This closes the underside of the electronics bay at a drone's tail. Datum: the deck's underside, z up, x rearward from the aircraft's centre, in mm.

- Lies against the deck from x 289 back.
- Four M5 screws at x 297 and 353, y ±28, each in a steel sleeve 8 across and 2.05 long that takes the clamping.
- Two dowel ends, 6 across and 1 proud, at x 297, y ±17.
- A cable grommet 16 across at x 324, y 62.
- A cover's skirt hangs outside: inside half width 176 at z 19, leaning in 3°, tail at x 395, rear corners about 70 in radius. Its lower edge rises 8° from x 289 to the tail. Air must pass between the two, but rain shouldn't run in.
- A rubber baffle 72 wide crosses the tail at x 394, its lower edge at z 19.
- Dust, rain and spray; 250 a year.

A shallow dish is all the bay needs below, and vacuum-formed ASA, 2 mm thick, gives it from one simple tool at 250 a year. The walls flare 25°, far more than release needs. That keeps them about 10 mm inside the skirt where its edge is lowest, at z 19, and brings them to within about 1.6 mm of it at the rim, z 36. Air leaves through this gap, while rain running down the skirt drips off outside the dish.

The floor lies flat on the deck. Its screw holes are 8.2 mm, for the steel sleeves, and round them the formed floor is skimmed to 2 mm, 0.05 mm less than a sleeve's length, so the screws never squeeze the plastic, which would creep and let them loosen. Two more 8.2 mm holes clear the dowels, and an 18 mm hole clears the grommet. A notch 72.4 mm wide lets the baffle in from above. The floor's edge has a 7 mm radius, so the sheet doesn't thin at a sharp corner.

CAD program (build123d, mm):

```python
"""Rear tray. The deck's underside, the brief's z = 0, lies at z = 577 here (UNDER_Z)."""

import functools
import math
from build123d import *

ARM_Z = 614  # axis of the side arms, and middle of the frame
END_STATION = (499, 641)
END_RISE = 8
FRAME_H, DECK_T = 70, 2
ROOT_SCREW_X = (297, 353)
ROOT_SCREW_Y = 28
SENSOR_PORT = (324, 62, 12, 18)
ROOT_DOWEL = (297, 17)
COVER_WALL = 2
COVER_Y = 178
NOTCH_X = 289
TRAY_SLEEVE = (8, 5.3)
FRONT_NOSE = 406
CHEEK = ((298, 178), (406, 88))
REAR_TAIL = 397
REAR_CORNER_R = 72
TRAY_TOP, TRAY_FLARE, TRAY_INSET, TRAY_R = 613, 25, 4.5, 7
BAFFLE_W = 72
BAFFLE_DOWN = 30
BAFFLE_X = {"front": 403, "rear": 394}
BAFFLE_GAP = BAFFLE_W + 0.4
UP = (Align.CENTER, Align.CENTER, Align.MIN)
Z = Vector(0, 0, 1)
BOTH = (1, -1)


def cos(degrees):
    return math.cos(math.radians(degrees))


def tan(degrees):
    return math.tan(math.radians(degrees))


FLOOR_Z = ARM_Z - FRAME_H / 2
UNDER_Z = FLOOR_Z - DECK_T


def end_axis_z(x):
    return END_STATION[1] - (END_STATION[0] - x) * tan(END_RISE)


ROOT_SCREWS = [(x, s * ROOT_SCREW_Y) for x in ROOT_SCREW_X for s in BOTH]


def bore(at, along, diameter, depth):
    """Cuts a round hole in the piece that is being built."""
    with Locations(Plane(at, z_dir=along)):
        Cylinder(diameter / 2, depth, align=UP, mode=Mode.SUBTRACT)


def outline(points, radius=0):
    """A sketch of one closed outline, with its corners rounded."""
    turning = sum(a[0] * b[1] - a[1] * b[0] for a, b in zip(points, [*points[1:], points[0]]))
    with BuildSketch(mode=Mode.PRIVATE) as sketch:
        Polygon(*(points if turning > 0 else points[::-1]), align=None)
        if radius:
            fillet(sketch.vertices(), radius)
    return sketch.sketch


def mirrored(points):
    """Half an outline, completed across y = 0."""
    return [*points, *((x, -y) for x, y in reversed(points))]


CHEEK_HEADING = math.degrees(math.atan2(CHEEK[1][0] - CHEEK[0][0], CHEEK[0][1] - CHEEK[1][1]))


def rear_plan(inset, back):
    with BuildSketch(mode=Mode.PRIVATE) as plan:
        add(outline(mirrored([(back, COVER_Y - inset), (REAR_TAIL - inset, COVER_Y - inset)])))
        fillet(plan.vertices().group_by(Axis.X)[-1], REAR_CORNER_R - inset)
    return plan.sketch


def tray_plan(end, inset):
    back = NOTCH_X - 40
    if end == "rear":
        return rear_plan(inset, back)
    shift = inset * tan((90 - CHEEK_HEADING) / 2), inset * tan(CHEEK_HEADING / 2)
    with BuildSketch(mode=Mode.PRIVATE) as plan:
        add(outline(mirrored([(back, COVER_Y - inset), (CHEEK[0][0] - shift[0], COVER_Y - inset), (FRONT_NOSE - inset, CHEEK[1][1] - shift[1])])))
        fillet(plan.vertices().filter_by(lambda v: v.X > back + 1), 36 - inset)
    return plan.sketch


@functools.cache
def tray_form(end, inset):
    """A tray as a solid: its outside at inset 0, or with the wall as inset the room in it."""
    floor = UNDER_Z - COVER_WALL + inset
    rim = TRAY_INSET + inset / cos(TRAY_FLARE)
    with BuildPart() as form:
        loft([Pos(0, 0, z) * tray_plan(end, rim + (TRAY_TOP - z) * tan(TRAY_FLARE)) for z in (floor, TRAY_TOP + 2 * inset)], ruled=True)
        fillet(form.edges().group_by(Axis.Z)[0].filter_by(lambda e: e.center().X > NOTCH_X - 39), TRAY_R - inset)
    return form.part


def tray_notch_z(end):
    return round(end_axis_z(BAFFLE_X[end]) - BAFFLE_DOWN - 0.5, 1)


TRAY_HOLE = TRAY_SLEEVE[0] + 0.2
end = "rear"

with BuildPart() as tray:
    add(tray_form(end, 0))
    add(tray_form(end, COVER_WALL), mode=Mode.SUBTRACT)
    split(bisect_by=Plane.YZ.offset(NOTCH_X), keep=Keep.TOP)
    with Locations((BAFFLE_X[end], 0, tray_notch_z(end))):
        Box(50, BAFFLE_GAP, FRAME_H, align=UP, mode=Mode.SUBTRACT)
    for x, y in ROOT_SCREWS:
        bore((x, y, UNDER_Z), -Z, TRAY_HOLE, COVER_WALL)
    for side in BOTH:  # clear of the dowels' ends
        bore((ROOT_DOWEL[0], side * ROOT_DOWEL[1], UNDER_Z), -Z, TRAY_HOLE, COVER_WALL)
    bore((*SENSOR_PORT[:2], UNDER_Z), -Z, SENSOR_PORT[3], COVER_WALL)

result = tray.part
```
